Two upright titanium cheeks, 8 mm thick and 38 mm apart, form the fork that carries the foot of a 6 kN linear actuator on a robot's turret. Measured from the turret's axis and the top of its plate, the foot's pin lies 200 mm ahead and 70 mm up. The actuator's eye has a 15 mm radius. Its body, 64 mm square, begins 38 mm from the pin on a neck up to 36 mm deep, leaves backward and swings between 22° and 78° above level. Tie the cheeks together so that they can't lean or spread. Between 180 and 200 mm ahead they are at least 75 mm high and overhang the turret's plate, which ends about 120 mm ahead there. The fork stands in the open. Each robot has two such forks, so 80 ties are needed a year.

Standing alone, each cheek would be held only by the seam at its foot. A cross plate between them makes the fork a box that resists leaning. It doesn't carry the actuator's thrust, so 4 mm, half the cheeks' thickness, will do.

The plate is titanium grade 2, cut flat on the laser and welded to both cheeks. It is exactly 38 mm wide and so also sets their distance during welding.

It stands 186 to 190 mm ahead of the turret's axis and reaches from 1 to 52 mm above the level of the plate's top, in the part of the fork that overhangs the plate. Its nearest edge is then 20.6 mm from the pin's axis, 5.6 mm clear of the actuator's eye. Even at 22° the neck passes above it, 5 mm clear, and the body begins behind it. A half-round notch, 20 mm wide, is cut into the middle of the top edge.

CAD program (CadQuery, mm):

```python
"""Fork web. X runs ahead from the turret's axis, Y across from the middle of the fork and Z up from the top of the turret's plate."""

import cadquery as cq

FORK_HALF = 19
FORK_WEB_X = (186, 190)
FORK_WEB_TOP = 52

result = (
    cq.Workplane("YZ", origin=(FORK_WEB_X[0], 0, 0))
    .moveTo(-FORK_HALF, 1)
    .lineTo(FORK_HALF, 1)
    .lineTo(FORK_HALF, FORK_WEB_TOP)
    .lineTo(10, FORK_WEB_TOP)
    .threePointArc((0, FORK_WEB_TOP - 10), (-10, FORK_WEB_TOP))
    .lineTo(-FORK_HALF, FORK_WEB_TOP)
    .close()
    .extrude(FORK_WEB_X[1] - FORK_WEB_X[0])
)
```
